An operator changes a switch over by hand with a lever outside the cabinet's side wall.

- Seat: a 30 mm shoulder on the drive hub, 11.7 mm outside the wall.
- Drive: a spline standing 12 mm out from the shoulder. It has eight straight teeth, 3.4 mm wide, 16 mm across the roots and 22 mm over the tips, with 1° of draft. Two neighbouring teeth are joined, so that the lever fits one way only. Seen from outside the wall, the middle of the joined pair stands 112.5° clockwise from the arm.
- Fixing: an M8 wing screw with an 18 mm stem and a 41 mm cap, on a 0.5 mm washer. The lever comes off by hand.
- Load: 250 N at 180 mm from the axis, either way round, against fixed stops.
- Reach: at most 210 mm from the axis and 100 mm from the wall, with room for knuckles behind the grip.
- Indoors, some condensation.
- 20,000 a year.

Knuckle room decides the shape. An arm straight out from the seat would run only 13 mm from the wall. Leaning it outward by 20° gives about 59 mm at the middle of the grip, and the lever still stays within about 183 mm of the axis and 87 mm of the wall.

It is injection moulded in PA6-GF30, which is stiff enough and forms the spline bore directly. The arm is 29 mm wide and 13.2 mm thick (14 mm measured along the axis), hollowed from both faces to rims of about 3 mm and a 2.8 mm web, so the walls cool evenly. Where it meets the eye, 250 N x 169 mm on a section modulus of about 1040 mm³ gives about 41 MPa.

The eye is 42 mm across and 16 mm high, cored from the wall side and braced by four ribs. The arm leaves it at half height and is cut back above it, which makes room for the screw's cap. The bore has 0.15 mm of play round the teeth, enough to draw off by hand. The grip widens from 28 to 42 mm toward its end, which keeps the hand from slipping off.

CAD program (CadQuery, mm):

```python
"""Lever. Eye on z = 0, arm toward +y, hollowed on both faces, with a bead round the grip."""

from math import cos, radians, sin, sqrt, tan
import cadquery as cq

ROUND_DRAFT = 1
GATE_FLAT = 0.3  # where a gate is trimmed off a round rim
SPLINE_TEETH, SPLINE_ROOT, SPLINE_D, SPLINE_W, SPLINE_L = 8, 16, 22, 3.4, 12
EYE_D, EYE_L, EYE_RIB = 42, 16, 2.5
LEVER_L, LEVER_LEAN = 192, 20  # the arm leans away from the cabinet wall
ARM_FROM, ARM_AT = 15, EYE_L / 2  # where its middle plane leaves the eye, which takes both rims whole
ARM_W, ARM_T, WEB = 29, 14, 3
WAIST_W, GRIP_W, GUARD_AT, GUARD_H = 28, 42, 115, 1.2
BEAD_W, BEAD_H = 3, 1
LEVER_HOLE, LEVER_HOLE_AT, EJECTORS = 4.5, 178, (50, 80, 145)
SCREW_D = 8


def both_sides(half):
    """Completes an outline that is symmetric about x = 0."""
    return half + [(-x, y, r) for x, y, r in reversed(half) if x]


def rounded(corners):
    """A wire from corners (x, y, radius)."""
    outline = cq.Wire.makePolygon([cq.Vector(x, y, 0) for x, y, _ in corners], close=True)
    for x, y, r in corners:
        if r:
            corner = min(outline.Vertices(), key=lambda v: (v.Center() - cq.Vector(x, y, 0)).Length)
            outline = outline.fillet2D(r, [corner])
    return outline


def all_round(corners, count):
    """An outline from one tooth's corners (x, y, radius), repeated round the origin."""
    turns = [radians(k * 360 / count) for k in range(count)]
    return [(x * cos(a) - y * sin(a), x * sin(a) + y * cos(a), r) for a in turns for x, y, r in corners]


def spline(length, grow=0.0):
    """The straight-sided, drafted teeth between hub and lever. Two are joined as a master tooth, so the lever fits one way only."""
    sections = []
    for z in (0, length):
        root, tip, side = (size / 2 + grow - z * tan(radians(ROUND_DRAFT)) for size in (SPLINE_ROOT, SPLINE_D, SPLINE_W))
        tooth = [(root, -side, 0.8), (tip, -side, 0.8), (tip, side, 0.8), (root, side, 0.8)]
        sections.append(rounded(all_round(tooth, SPLINE_TEETH)[1:-1]).moved(cq.Location((0, 0, z))))
    return cq.Workplane(obj=cq.Solid.makeLoft(sections, True))


def gated_disc(d, z):
    y = GATE_FLAT - d / 2
    x = sqrt((d / 2) ** 2 - y**2)
    return cq.Workplane("XY", origin=(0, 0, z)).moveTo(-x, y).threePointArc((0, d / 2), (x, y)).close()


def arm_plane(lift=0.0):
    """The lever arm's leaning middle plane, shifted along the shaft."""
    c, s = cos(radians(LEVER_LEAN)), sin(radians(LEVER_LEAN))
    return cq.Plane(
        origin=(0, ARM_FROM * (1 - c), ARM_AT + lift - ARM_FROM * s),
        xDir=(1, 0, 0),
        normal=(0, -s, c),
    )


def arm_layer(half, start, end, inset):
    """An outline between two lifts of the arm's plane, drawn in by inset for draft, its far edge rounded."""
    outline = rounded(both_sides(half))
    near = outline.moved(arm_plane(start).location)
    far = outline.offset2D(-inset)[0].moved(arm_plane(end).location)
    outward = arm_plane().zDir * (end - start)
    return (
        cq.Workplane(obj=cq.Solid.makeLoft([near, far], True))
        .faces(cq.selectors.DirectionMinMaxSelector(outward))
        .edges()
        .fillet(0.8)
    )


arm = [(ARM_W / 2, 11, 2), (ARM_W / 2, GUARD_AT - 1, 2), (WAIST_W / 2, GUARD_AT + 1, 2), (GRIP_W / 2, LEVER_L - 7, 5), (0, LEVER_L + 3, 35)]
guard = [(ARM_W / 2 + GUARD_H, GUARD_AT + s * 1.8, 1.6) for s in (-1, 1)]
bead = [(WAIST_W / 2 + BEAD_H, GUARD_AT - 0.5, 1), (GRIP_W / 2 + BEAD_H, LEVER_L - 7 + BEAD_H, 5 + BEAD_H), (0, LEVER_L + 3 + BEAD_H, 35)]
shank_pocket = [(ARM_W / 2 - WEB, 14, 2), (ARM_W / 2 - WEB, GUARD_AT - 1.4, 3)]  # square-ended, for even walls
grip_pocket = [(WAIST_W / 2 - WEB, GUARD_AT + 1.4, 1.5), (GRIP_W / 2 - WEB, LEVER_L - 9, 3), (0, LEVER_L - 1, 30)]

lever = cq.Workplane("XY")
for s in (1, -1):
    lever = lever.union(arm_layer(arm, 0, s * ARM_T / 2, 0.5))
    lever = lever.union(arm_layer(bead, 0, s * BEAD_W / 2, 0.1))
    lever = lever.union(arm_layer(guard, 0, s * (ARM_T / 2 + GUARD_H), 0.5))
for s in (1, -1):
    for pocket in (shank_pocket, grip_pocket):
        lever = lever.cut(arm_layer(pocket, s * ARM_T / 2, s * WEB / 2, 0.2))

for height in (EYE_L - ARM_AT, -ARM_AT):
    lever = lever.union(gated_disc(EYE_D, ARM_AT).extrude(height, taper=1))
lever = lever.cut(cq.Workplane("XY", origin=(0, 0, EYE_L)).circle(EYE_D / 2 + 0.5).extrude(ARM_T, taper=-3))

coring = (
    cq.Sketch()
    .circle(EYE_D / 2 - WEB)
    .circle(SPLINE_D / 2 + EYE_RIB, mode="s")
    .rect(EYE_D, EYE_RIB, angle=45, mode="s")
    .rect(EYE_D, EYE_RIB, angle=-45, mode="s")
    .clean()
)
lever = lever.cut(cq.Workplane("XY").placeSketch(coring).extrude(EYE_L - WEB, taper=ROUND_DRAFT))

for at in EJECTORS:
    centre = arm_plane().toWorldCoords((0, at)).toTuple()
    lever = lever.union(cq.Workplane("XY", origin=centre).circle(LEVER_HOLE / 2).extrude(WEB / 2 + 1, both=True))
centre = arm_plane().toWorldCoords((0, LEVER_HOLE_AT)).toTuple()
lever = lever.cut(cq.Workplane("XY", origin=centre).circle(LEVER_HOLE / 2).extrude(WEB, both=True))

lever = lever.cut(spline(SPLINE_L + 0.5, 0.15))
mouth = min(lever.faces("<Z").val().innerWires(), key=lambda w: w.Center().Length)
lever = lever.newObject(mouth.Edges()).chamfer(0.4)
lever = lever.cut(cq.Workplane("XY").circle(SCREW_D / 2 + 0.5).extrude(EYE_L))

result = lever
```
